This tube holds a 10 mL cell culture under a turning closure. Heights are from its tip.

- Rim at 100 mm; the body enters 17.2 mm rack holes, and its end rests on a round cushion.
- Closure when seated: flat roof on the rim, with a 45° cone leaving it at 16.5 mm diameter; sealing bead 15.15 mm across at 98.3 mm.
- Closure thread: three right-hand ridges, 6 mm lead, 45° flanks, 17.1 mm crests 0.55 mm wide before rounding, 17.9 mm roots. Seated, they start at 93.5 mm, at 0, 120 and 240°, and climb 270°.
- Closure catches: 18.1 mm crests in a 19 mm skirt. Raised 3 mm, their notch spans 87.8 to 89.2 mm and needs something to hold.
- Spun at 4,000 x g, 140 mm radius; factor three on yield.
- Contents visible, readable to 0.5 mL from 1 to 10 mL.
- Irradiated; wiped with ethanol.
- 5 million a year.

Spinning sets the wall. Ten millilitres press with about 2.0 MPa just above the round end, where a 1.5 mm wall, 1.4 at its thinnest, would carry 2.0 x 6.8 / 1.4 = 9.7 MPa. Clear medical polypropylene yields at about 32, a factor of 3.3, but under three with the wall's own weight: wall, closure and the liquid on the bore's taper squeeze it lengthwise by about 3.0 MPa, and 32 / (9.7 + 3.0) = 2.5.

The wall there is therefore 2.0 mm, 1.9 at its thinnest, which gives 2.0 x 6.5 / 1.9 + 2.8 = 9.6 MPa, a factor of 3.3. Higher up the pressure falls, so the wall thins to 0.9 mm at 36 mm: 0.95 x 7.4 / 0.89 + 2.0 = 9.9 MPa, a factor of 3.2.

The tube is injection moulded from the tip, with the gate's pip sunk in a dimple, clear of the cushion. The mouth is 15.0 mm at the bead, a 0.15 mm tight fit.

The neck's three ridges have 17.8 mm crests, which overlap the closure's by 0.35 mm a side. They are flattened where the mould's slides part. An 18.5 mm collar at 88.5 mm sits in the raised notch; the catches bite it by 0.2 mm a side.

Marks every 0.25 mL are only 0.1 mm deep and round, so they strip from an unsplit cavity.

The model, in CadQuery:

```python
"""Tube."""

from math import pi, radians, tan
import cadquery as cq

TUBE_D, TUBE_L, BODY_DRAFT, END_R = 16.8, 100, 0.5, 6
SEAM_STEP, SEAM_H = 0.1, 0.3  # the round end is set in a little from the body
END_WALL, EVEN_Z = 2.0, 36  # thickest where spinning presses hardest, and an even 0.9 from this height up
MOUTH_D, SEAT_Z, SEAT_DRAFT = 15, 98.3, 0.7  # the middle of the plug's seat
LEAD_IN, RIM_R = 0.5, 0.2
DIMPLE_D, DIMPLE_DEPTH, GATE_D, PIP_H = 3, 0.25, 1, 0.15  # the gate's pip lies sunk in a dimple
COLLAR_Z = 88.5
COLLAR_D, COLLAR_T, BLEND = 18.5, 0.6, 0.25
FIRST_ML, LAST_ML, TICKS_PER_ML = 1, 10, 4
WHOLE_ARC, HALF_ARC, QUARTER_ARC = 46, 42, 25
TICK_R, TICK_DEPTH = 0.3, 0.1
STARTS, PITCH, THREAD_Z, THREAD_AT = 3, 2, 89.9, 90
NECK_TURN = 540  # from collar to rim, so that its crests square the skirt before the cap's thread arrives
NECK_CREST_D, CAP_CREST_D = 17.8, 17.1
FLANK = 45
CREST_R = 0.4
RIDGE_H = 0.65
THREAD_PLAY = 0.2
NECK_FLATS = 17  # across the thread where the slides part; gas passes along them
LEAD = STARTS * PITCH
SEAT_TOP = TUBE_L - LEAD_IN
SEAT_FOOT = 2 * SEAT_Z - SEAT_TOP


def slope(angle):
    return tan(radians(angle))


def body_r(z):
    return TUBE_D / 2 - (TUBE_L - z) * slope(BODY_DRAFT)


def seat_r(z):
    return MOUTH_D / 2 + (z - SEAT_Z) * slope(SEAT_DRAFT)


def bore_r(z):
    """Radius of the bore between the round end and the seat."""
    wall = body_r(SEAT_FOOT) - seat_r(SEAT_FOOT)
    return body_r(z) - wall - (END_WALL - wall) * max(EVEN_Z - z, 0) / (EVEN_Z - END_R)


def level(ml, step=0.01):
    """Height at which the tube holds so many millilitres: the round end, and slices of the bore above it."""
    corner = END_R - END_WALL
    flat = bore_r(END_R) - corner
    z, held = END_R, pi * corner * (flat**2 + pi / 2 * flat * corner + 2 / 3 * corner**2)
    while held < 1000 * ml:
        z, held = z + step, held + pi * bore_r(z) ** 2 * step
    return z


def ridge(crest_r, foot_r, turn):
    """One start of the thread, rising from z = 0 on +X; its foot lies in the wall and its ends are rounded."""
    crest_w = (PITCH - THREAD_PLAY) / 2 - (NECK_CREST_D - CAP_CREST_D) / 2 * slope(FLANK)
    foot_w, rise = crest_w + 2 * RIDGE_H * slope(FLANK), LEAD * turn / 360
    section = (
        cq.Sketch()
        .polygon([(foot_r, -foot_w / 2), (crest_r, -crest_w / 2), (crest_r, crest_w / 2), (foot_r, foot_w / 2),
                  (foot_r, -foot_w / 2)])
        .vertices(">X")
        .fillet(CREST_R)
    )
    nose = cq.Workplane("XZ").placeSketch(section).revolve(90, (foot_r, 0, 0), (foot_r, -1, 0))
    far_nose = (
        nose.rotate((0, 0, 0), (1, 0, 0), 180)
        .rotate((0, 0, 0), (0, 0, 1), turn)
        .translate((0, 0, rise))
    )
    start = cq.Workplane("XZ").placeSketch(section).sweep(cq.Wire.makeHelix(LEAD, rise, crest_r), isFrenet=True)
    return start.union(nose).union(far_nose)


def tick(step):
    """The groove of one mark; all begin on one line, and the whole millilitres are centred on -Y."""
    z = level(step / TICKS_PER_ML)
    arc = QUARTER_ARC if step % 2 else HALF_ARC if step % TICKS_PER_ML else WHOLE_ARC
    return (
        cq.Workplane("XZ")
        .moveTo(body_r(z) - TICK_DEPTH + TICK_R, z)
        .circle(TICK_R)
        .revolve(arc, (0, 0, 0), (0, 1, 0))
        .rotate((0, 0, 0), (0, 0, 1), -90 - WHOLE_ARC / 2)
    )


def dimple():
    """The hollow round a gate, above z = 0, with the pip standing in it."""
    return (
        cq.Workplane("XZ")
        .polyline([
            (0, 0),
            (DIMPLE_D / 2, 0),
            (DIMPLE_D / 2 - 2 * DIMPLE_DEPTH, DIMPLE_DEPTH),
            (GATE_D / 2, DIMPLE_DEPTH),
            (GATE_D / 2, DIMPLE_DEPTH - PIP_H),
            (0, DIMPLE_DEPTH - PIP_H),
        ])
        .close()
        .revolve(360, (0, 0, 0), (0, 1, 0))
    )


def tube_room():
    """The bore, which holds the sample."""
    return (
        cq.Workplane("XZ")
        .moveTo(0, TUBE_L)
        .lineTo(0, END_WALL)
        .lineTo(body_r(END_R) - END_R, END_WALL)
        .tangentArcPoint((bore_r(END_R), END_R), relative=False)
        .lineTo(bore_r(EVEN_Z), EVEN_Z)
        .lineTo(bore_r(SEAT_FOOT), SEAT_FOOT)
        .lineTo(seat_r(SEAT_TOP), SEAT_TOP)
        .lineTo(MOUTH_D / 2 + LEAD_IN, TUBE_L)
        .close()
        .revolve(360, (0, 0, 0), (0, 1, 0))
    )


room, gate, neck_ridge = tube_room(), dimple(), ridge(NECK_CREST_D / 2, NECK_CREST_D / 2 - RIDGE_H, NECK_TURN)
ticks = cq.Workplane().newObject(
    [tick(step).val() for step in range(FIRST_ML * TICKS_PER_ML, LAST_ML * TICKS_PER_ML + 1)]
)

end_r = body_r(END_R) - SEAM_STEP
tube = (
    cq.Workplane("XZ")
    .moveTo(0, TUBE_L)
    .lineTo(0, 0)
    .lineTo(end_r - END_R, 0)
    .tangentArcPoint((end_r, END_R), relative=False)
    .lineTo(body_r(END_R + SEAM_H), END_R + SEAM_H)
    .lineTo(body_r(TUBE_L), TUBE_L)
    .close()
    .revolve(360, (0, 0, 0), (0, 1, 0))
    .edges(">Z")
    .fillet(RIM_R)
)

collar_w = (COLLAR_D - MOUTH_D) / 2
collar = (
    cq.Workplane("XZ")
    .moveTo(COLLAR_D / 2 - collar_w / 2, COLLAR_Z)
    .slot2D(collar_w, COLLAR_T)
    .revolve(360, (0, 0, 0), (0, 1, 0))
)
tube = (
    tube.union(collar)
    .edges(cq.selectors.BoxSelector((-1, -1, COLLAR_Z - COLLAR_T), (1, 1, COLLAR_Z + COLLAR_T)))
    .filter(lambda e: e.radius() < COLLAR_D / 2 - COLLAR_T)
    .fillet(BLEND)
)

tube = tube.cut(room).cut(gate)

for i in range(STARTS):
    tube = tube.union(
        neck_ridge.rotate((0, 0, 0), (0, 0, 1), THREAD_AT + i * 360 / STARTS).translate((0, 0, THREAD_Z))
    )

flats = (
    cq.Workplane("XY", origin=(0, 0, COLLAR_Z + COLLAR_T))
    .polarArray(NECK_FLATS / 2, 0, 360, 2)
    .box(RIDGE_H, TUBE_D, TUBE_L - COLLAR_Z, centered=(False, True, False), combine=False)
)
tube = tube.cut(flats).cut(ticks)

result = tube
```
